A robot's forearm bolts to a turning shaft, whose face is the datum, with a 60 mm pilot 5 mm high, a 50 mm bore, and eight M8 screws from behind and a 6 mm dowel on a 78 mm circle; a 110 mm sleeve ends flush, and no oil may pass. At 326 mm the wrist housing joins on a face 162 × 132 mm, with six M8 screws at 0 and ±30 mm aside and ±56 mm up, and two 6 mm dowels diagonally at ±58 and ±56 mm; its two motors, 60 mm square, ±31 mm aside and 16 mm down, reach 126 mm back. An 8.5 mm cable bundle comes through the shaft to the motors, whose room must be closed to the bore but reachable from one side; on top, 70 mm toward that side and 236, 260 and 296 mm from the datum, the user's cable clamps need three M5 threads; the load is 500 N at 790 mm and 300 N·m of twist, in coolant splash, 1,500 a year.

The rear only has to carry load and a thin bundle, while the front must house two motors. So the piece starts as a 112 mm tube with 6 mm walls and flares to 162 × 132 mm. At the thin tube the load bends it with about 500 N × 0.75 m = 375 N·m, or 7.5 MPa. Stiffness and casting set the wall, not strength.

A356, sand-cast round one core, gives this shape in one piece and keeps weight off the elbow. A wall across the tube, with a 32 mm hole for a grommet, closes the motors' room. A 60 mm square window in the side reaches it, on a faced pad with six threads for a lid. Behind the wall a 5 mm drain lets out whatever comes through the bore.

The root is thick enough for M8 threads 22 mm deep, and has an O-ring gland on each side of the screw circle. At the front the core narrows to 97 mm high, which leaves metal for the wrist's threads.

The part in FreeCAD (millimetres):

```python
"""Forearm. It runs along y, with z up. The origin is the wrist's centre, so the face of the turning shaft (J4), the brief's datum, is at y = -552."""

import math
import FreeCAD as App
import Part
from FreeCAD import Vector

X, Y, Z = Vector(1, 0, 0), Vector(0, 1, 0), Vector(0, 0, 1)
SIDES = (1, -1)  # right, left


def polar(r, degrees):
    return r * math.cos(math.radians(degrees)), r * math.sin(math.radians(degrees))


def oblong(u0, u1, v0, v1, r=0):
    return [(u0, v0, r), (u1, v0, r), (u1, v1, r), (u0, v1, r)]


FOREARM_LONG = 835
DRAFT, LEAD_IN = 1.2, 0.5
SLOPE = math.tan(math.radians(DRAFT))
PITCH = {5: 0.8, 8: 1.25}
GLAND_WIDE = 2.8
GLAND_DEEP = 1.6
HOLLOW = 50
BOX_NOSE = 282
J4_ROOT = BOX_NOSE + 1
ROOT_CIRCLE = 78
ROOT, JOINT = J4_ROOT - FOREARM_LONG, -226  # along y: the J4 shaft's face, the wrist's joint
TUBE_R = 56
WRIST_HALF = 66
FOREARM_WALL = 6
EAR_OUT = 81
FOREARM_ROWS = [(ROOT, 60, 60, 58), (-518, 60, 60, 58), (-508, TUBE_R, TUBE_R, 54), (-420, TUBE_R, TUBE_R, 54), (-406, 57.5, TUBE_R, 51), (-392, 62, 58, 44),
                (-360, 75, 63.5, 22), (-348, 79.5, 65.5, 15), (-338, EAR_OUT, WRIST_HALF, 12), (JOINT, EAR_OUT, WRIST_HALF, 6)]  # y, half width, half height, corner
HATCH = oblong(-334, JOINT - 3, -45, 45, 10)
HATCH_WAY = oblong(-316, -256, -30, 30, 12)
HATCH_SEAT = -EAR_OUT - 1  # faced for the gasket
BULKHEAD = -396
GROMMET_HOLE = 32
WRIST_DOWELS = [Vector(58 * s, JOINT, (WRIST_HALF - 10) * s) for s in SIDES]  # a round one, then a diamond one
FOREARM_CLAMPS = [Vector(-70, y, WRIST_HALF - 1) for y in (-316, -292, -256)]  # along the top, for the user's cable clamps


def outline(corners):
    """A closed wire through (point, radius) corners."""
    bends = []
    for i, (p, r) in enumerate(corners):
        if not r:
            bends.append((p, None, p))
            continue
        a = (corners[i - 1][0] - p).normalize()
        b = (corners[(i + 1) % len(corners)][0] - p).normalize()
        half = a.getAngle(b) / 2
        reach = r / math.tan(half)
        middle = p + (a + b).normalize() * (r / math.sin(half) - r)
        bends.append((p + a * reach, middle, p + b * reach))
    edges = []
    for i, (start, middle, end) in enumerate(bends):
        if middle is not None:
            edges.append(Part.Arc(start, middle, end).toShape())
        edges.append(Part.LineSegment(end, bends[(i + 1) % len(bends)][0]).toShape())
    return Part.Wire(edges)


def across_x(x, corners):
    """Drawn in (y, z)."""
    return outline([(Vector(x, u, v), r) for u, v, r in corners])


def across_y(y, corners):
    """Drawn in (x, z)."""
    return outline([(Vector(u, y, v), r) for u, v, r in corners])


def ring(y, inner, outer, long):
    """A ring about the y axis, from y on."""
    at = Vector(0, y, 0)
    return Part.makeCylinder(outer, long, at, Y).cut(Part.makeCylinder(inner, long, at, Y))


def drilled(at, out, across, depth):
    """Holes from their mouths; out is the way out of the metal."""
    return [Part.makeCylinder(across / 2, depth, p, -out) for p in at]


def tapped(at, out, size, depth):
    """Blind threads, with the tapping drill's run below them."""
    pitch = PITCH[size]
    return drilled(at, out, size, depth) + drilled(at, out, round(size - pitch + 0.001, 1), depth + 2 * pitch)


def dowelled(at, out, depth, size=6):
    """Reamed holes, with the drill's run below them."""
    return drilled(at, out, size, depth) + drilled(at, out, size - 0.2, depth + 1)


def limb(rows):
    """A loft along y through rounded sections whose top and bottom fall away from the parting at x = 0."""
    sections = []
    for y, wide, high, r in rows:
        low = high - wide * SLOPE
        sections.append(across_y(y, [(0, -high, 0), (wide, -low, r), (wide, low, r), (0, high, 0), (-wide, low, r), (-wide, -low, r)]))
    return Part.makeLoft(sections, True, True)


def forearm_skin():
    pad = Part.Face(across_x(HATCH_SEAT, HATCH)).extrude(X * 2)
    return limb(FOREARM_ROWS).fuse(pad)


def forearm_room():
    inside = [(y, wide - FOREARM_WALL, high - FOREARM_WALL, max(r - FOREARM_WALL, 8)) for y, wide, high, r in FOREARM_ROWS[2:-1]]
    room = limb([(ROOT + 30, 44, 44, 42), *inside, (JOINT - 42, *inside[-1][1:]), (JOINT - 28, 68, 48.5, 8), (JOINT + 8, 68, 48.5, 8)])
    room = room.fuse(Part.Face(across_x(-60, HATCH_WAY)).extrude(X * -30))
    room = room.cut(ring(BULKHEAD - FOREARM_WALL, GROMMET_HOLE / 2, EAR_OUT, FOREARM_WALL))
    x, y, z = FOREARM_CLAMPS[0]
    rib = Part.Face(across_y(y - 10, oblong(x - 20, x + 7, z - 14, z + 10, 4))).extrude(Y * (JOINT - y))
    return room.cut(rib)  # a rib keeps the clamps' threads blind


# A pilot bore with an O-ring's gland round its mouth
pilot = [(0, 0), (30 + GLAND_WIDE, 0), (30 + GLAND_WIDE, GLAND_DEEP), (30 + LEAD_IN, GLAND_DEEP), (30, GLAND_DEEP + LEAD_IN),
         (30, 6), (HOLLOW / 2, 6), (HOLLOW / 2, 31), (0, 31), (0, 0)]
ROOT_SEAT = Part.Face(Part.makePolygon([Vector(r, ROOT + deep, 0) for r, deep in pilot])).revolve(Vector(0, 0, 0), Y, 360)
SLEEVE_GLAND = ring(ROOT, 49, 49 + GLAND_WIDE, GLAND_DEEP)  # an O-ring on each side of the screws

root_bolts = [polar(ROOT_CIRCLE / 2, 22.5 + 45 * k) for k in range(8)]
ROOT_THREADS = tapped([Vector(x, ROOT, z) for x, z in root_bolts], -Y, 8, 22)
ROOT_DOWEL_HOLE = dowelled([Vector(ROOT_CIRCLE / 2, ROOT, 0)], -Y, 9)
JOINT_THREADS = tapped([Vector(x, JOINT, (WRIST_HALF - 10) * s) for x in (-30, 0, 30) for s in SIDES], Y, 8, 20)
JOINT_DOWEL_HOLES = dowelled(WRIST_DOWELS, Y, 10)
HATCH_THREADS = drilled([Vector(HATCH_SEAT, y, 39 * s) for y in (-326, -282, -238) for s in SIDES], -X, 4, 15)
TUBE_DRAIN = drilled([Vector(0, BULKHEAD - FOREARM_WALL - 6, -TUBE_R)], -Z, 5, FOREARM_WALL + 1)  # on the side that is open to the J4 bore
FOREARM_CLAMP_HOLES = tapped(FOREARM_CLAMPS, Z, 5, 8)

forearm = forearm_skin().cut(forearm_room())
for feature in [ROOT_SEAT, SLEEVE_GLAND, *ROOT_THREADS, *ROOT_DOWEL_HOLE, *JOINT_THREADS, *JOINT_DOWEL_HOLES, *HATCH_THREADS, *TUBE_DRAIN, *FOREARM_CLAMP_HOLES]:
    forearm = forearm.cut(feature)

result = forearm.removeSplitter()
Part.show(result)
```
